- Closes the electronics end of a robot joint in a frying cell. It comes off for service.
- Datum: the joint's axis, at the level of four post tops. The posts are hexagons, 5 mm across flats, with M3 threads, on a 100 mm circle at 45°, 135°, 225° and 315°.
- The housing is 118 mm across. Its flat rim slopes 20° and crosses the axis 22.6 mm below the datum; it is highest at 0°.
- A foam seal lies on the rim and needs a 1 mm gap, measured square to the rim.
- Inside, a plate with corners 53.5 mm from the axis has its top 12 mm below the datum. Wires loop above it, up to the datum.
- Knocks, hot oily air, daily wiping.
- 9,000 a year.

Oil, wiping and knocks suit polypropylene, and 9,000 a year pays for a mould. The wall is 2 mm, 1.7 mm at the sides of the screw recesses, and 1.5 mm behind two of the posts.

The mould parts on the slanting rim and opens along the joint's axis, without slides. The side has 6° of draft. A cone cut at a slant would not follow the round housing, so its axis is shifted 2.3 mm toward the high side; the dome then lies 0.2 mm inside the housing's outline all round.

A 3 mm band thickens the edge to about 3 mm where it presses on the foam.

Each screw sits in a 7 mm wide recess, whose 2 mm floor rests on its post. The recess is open to the side, so that a cloth reaches in, and the head lies below the top. The top stands 7.4 mm above the posts, with a rounded edge.

The wall is hollowed by 0.5 mm behind the posts at 135° and 225°. Level with their tops a plain wall's inside would be 52.8 mm from the axis, and a post's corner that points outward reaches 52.9 mm. The hollow takes the inside to 53.3 mm, which clears the corner by 0.4 mm and leaves 1.5 mm of wall. It is open downward, so the mould still needs no slides.

CAD program (build123d, mm):

```python
"""Large lid. The joint's axis is z, 0° is +x, and the brief's datum, the level of the post tops, is z = 60.6."""

from functools import cache
from math import cos, hypot, radians, sin, tan
from build123d import *

CLEARANCE = {2.5: 2.9, 3: 3.4, 4: 4.5, 5: 5.5, 6: 6.6, 8: 8.5}
RIM_SLOPE = 20
DRAFT = 1
LID_WALL, LID_DRAFT, LID_BAND, LID_RECESS = 2, 6, 3, 7
LID_GAP = 1
POST_ROOM_R = 3.3  # a post's corners reach 2.9 from its own axis
SPACER = 12
BOARD_T = 1.6
POST = 15
COVER_T = 1
BOARD_TOP = SPACER + BOARD_T
COVER_Z = BOARD_TOP + POST


def polar(radius, angles):
    return [(radius * cos(radians(a)), radius * sin(radians(a))) for a in angles]


def spaced(count, first=0):
    return [first + k * 360 / count for k in range(count)]


class Large:
    """Sizes of the large joint module. Its axis is z, with the output below and the lid above; the side port looks along +x."""

    barrel, port, rim, top, crown, panel = 59, 68, 38, 68, 7, 15
    deck, post_r, post_angles, top_post = 19, 50, spaced(4, 45), SPACER
    post_top = deck + COVER_Z + COVER_T + top_post
    posts = polar(post_r, post_angles)


def broken(corners):
    """A lathe profile of (r, z) points; a third number breaks that corner by so much."""
    points = []
    for k, (r, z, *edge) in enumerate(corners):
        if not edge:
            points.append((r, z))
            continue
        for other in (corners[k - 1], corners[(k + 1) % len(corners)]):
            share = edge[0] / hypot(other[0] - r, other[1] - z)
            points.append((r + (other[0] - r) * share, z + (other[1] - z) * share))
    return points


def spin(corners, mode=Mode.ADD, on=Plane.XY):
    """Revolves a lathe profile about the normal of a plane."""
    with BuildSketch(Plane(on.origin, on.x_dir, -on.y_dir)) as profile:
        Polygon(*broken(corners), align=None)
    revolve(profile.sketch.faces(), Axis(on.origin, on.z_dir), mode=mode)


def level(z, way=1):
    """The plane at height z, seen from above (1) or from below (-1)."""
    return Plane((0, 0, z), (1, 0, 0), (0, 0, way))


def lean(depth):
    return depth * tan(radians(DRAFT))


def rim_plane(j, lift=0):
    s, c = sin(radians(RIM_SLOPE)), cos(radians(RIM_SLOPE))
    return Plane((0, 0, j.rim), (c, 0, s), (-s, 0, c)).offset(lift)


def lid_dome(j, inset):
    """The lid's drafted, round-edged cap; its axis is shifted so that it meets the slanting rim all round."""
    slope = tan(radians(LID_DRAFT))
    shift = j.barrel * tan(radians(RIM_SLOPE)) * slope
    r, top = j.barrel - 0.2 - inset, j.top - inset
    with BuildPart() as dome:
        with BuildSketch(Plane.XZ.shift_origin((shift, 0, 0))) as profile:
            Polygon((0, 0), (r + j.rim * slope, 0), (r - (top - j.rim) * slope, top), (0, top), align=None)
            fillet(profile.vertices().group_by(Axis.Y)[-1].sort_by(Axis.X)[-1], j.crown - inset)
        revolve(axis=Axis((shift, 0, 0), (0, 0, 1)))
    return dome.part


def lid_notches(j, grow, mode):
    """The screw recesses, open to the side; grown by the wall they are the bosses under them."""
    with BuildSketch(level(j.post_top + LID_WALL - grow)) as floors:
        with Locations(*[Rot(0, 0, a) * Pos(j.post_r + 10, 0) for a in j.post_angles]):
            SlotCenterToCenter(20, LID_RECESS + 1.6 * grow)
    extrude(floors.sketch, 14, taper=-2 * DRAFT, mode=mode)


@cache
def lid_outside(j):
    with BuildPart() as rim:
        spin([(0, 0), (j.barrel + 0.9 + lean(j.rim), 0), (j.barrel + 0.9 - lean(j.top - j.rim), j.top), (0, j.top)])
        split(bisect_by=rim_plane(j, LID_GAP + LID_BAND), keep=Keep.BOTTOM)
    with BuildPart() as panel:
        with BuildSketch(Plane.YZ):
            Trapezoid(2 * j.panel + 3, j.top - 2 * j.crown, 90 - 2 * DRAFT, align=(Align.CENTER, Align.MIN))
        extrude(amount=-j.port)
        add(lid_dome(j, -0.6), mode=Mode.INTERSECT)
    with BuildPart() as outside:
        add(lid_dome(j, 0))
        add(panel.part)
        add(rim.part)
        lid_notches(j, 0, Mode.SUBTRACT)
    return outside.part


@cache
def lid_room(j):
    with BuildPart() as room:
        add(lid_dome(j, LID_WALL))
        lid_notches(j, LID_WALL, Mode.SUBTRACT)
        with Locations(level(j.post_top - 1)), Locations(*j.posts):
            Cylinder(CLEARANCE[3] / 2, LID_WALL + 1, align=(Align.CENTER, Align.CENTER, Align.MIN))
        # Room for the posts' corners: it hollows the wall only on the low side, and widens downward with the draft
        with Locations(level(j.post_top)), Locations(*j.posts):
            Cone(POST_ROOM_R + lean(j.top_post), POST_ROOM_R, j.top_post, align=(Align.CENTER, Align.CENTER, Align.MAX))
    return room.part


j = Large

with BuildPart() as cap:
    add(lid_outside(j))
    split(bisect_by=rim_plane(j, LID_GAP), keep=Keep.TOP)
    add(lid_room(j), mode=Mode.SUBTRACT)

result = cap.part
```
